A small aircraft's wings plug into its body on carbon tubes, 6 mm outside and 4 mm inside, and each tube's inner end needs protection and something for a detent to hold; hirers plug and unplug them every day, and 800 are needed a year. Taking the wing's root face as zero, the tube runs 33 mm inboard into a blind socket of 8.1 mm bore and 37 mm depth. A 3 mm spring ball stands in the socket's wall 19 mm in, reaches to 3.6 mm from the axis and presses with 4.5 to 9 N; it should pull the wing home, while up to 4.6 N m of wing bending passes at the root.

The carbon should be able to carry all the bending, so this is a ferrule over an unbroken tube and not a plug on its end; glued on, it takes a share. The 6.1 mm bore is 33.2 mm deep and leaves room for glue. A 3 mm hole through the nose lets air out as the tube goes in.

The outside is 8 mm, with 0.1 mm of play in the socket, and the nose tapers over its last 3 mm to find the mouth. The groove is 0.5 mm deep and centred 18.6 mm in, 0.4 mm outboard of the ball. With the wing home, the ball therefore presses on the inboard flank, whose slope turns 4.5 N into about 2.5 N of inward pull, before friction. The flank presses the ball back by 0.12 mm, or 0.07 mm when the tip shifts 0.05 mm away in its play. With the groove only 0.2 mm outboard, the extended ball would overlap the flank by just 0.004 mm, and after the same shift the wing could stand 0.08 mm out with no pull at all.

Only 0.45 mm of wall remains under the groove, but the carbon tube runs on inside it and backs it up. I turn it from 7075-T6, which resists the ball's wear better than a soft alloy, and tumble off the burrs.

CAD program (build123d, mm):

```python
"""Rod tip. A ferrule: the carbon runs through it and can carry the bending alone, and the ferrule keeps the tube from splitting."""

from build123d import *

ROD_D = 6
ROD_IN = 33
DETENT = 19
TIP_D = 8
TIP_L = 36
TIP_VENT = 3
TIP_GROOVE = 0.5
PLAY = 0.2
GROOVE_SHIFT = 0.4  # sets the groove outboard of the detent's ball, whose push on the flank draws the wing in, whatever the tip's play
BOND = 0.1


def flat(points, r=0, grow=0):
    """A face in XY with rounded corners, grown or shrunk all round."""
    turn = sum(a[0] * b[1] - a[1] * b[0] for a, b in zip(points, points[1:] + points[:1]))
    wire = Wire.make_polygon(points if turn > 0 else points[::-1])
    face = Face(wire.offset_2d(grow, kind=Kind.INTERSECTION) if grow else wire)
    face = face if face.normal_at().Z > 0 else -face
    return face.fillet_2d(r, face.vertices()) if r else face


def rod_tip_profile():
    """From the nose to the wing's root."""
    r, at = TIP_D / 2, GROOVE_SHIFT - DETENT
    return [(r - 1.2, -TIP_L), (r, 3 - TIP_L), (r, at - 1.3), (r - TIP_GROOVE, at - 0.4), (r - TIP_GROOVE, at + 0.4), (r, at + 1.3), (r, 0)]


bore, floor = (ROD_D + BOND) / 2, -ROD_IN - PLAY
with BuildPart() as tip:
    with BuildSketch(Plane.XZ):
        add(flat([(TIP_VENT / 2, -TIP_L), *rod_tip_profile(), (bore, 0), (bore, floor), (TIP_VENT / 2, floor)]))
    revolve(axis=Axis.Z)

result = tip.part
```
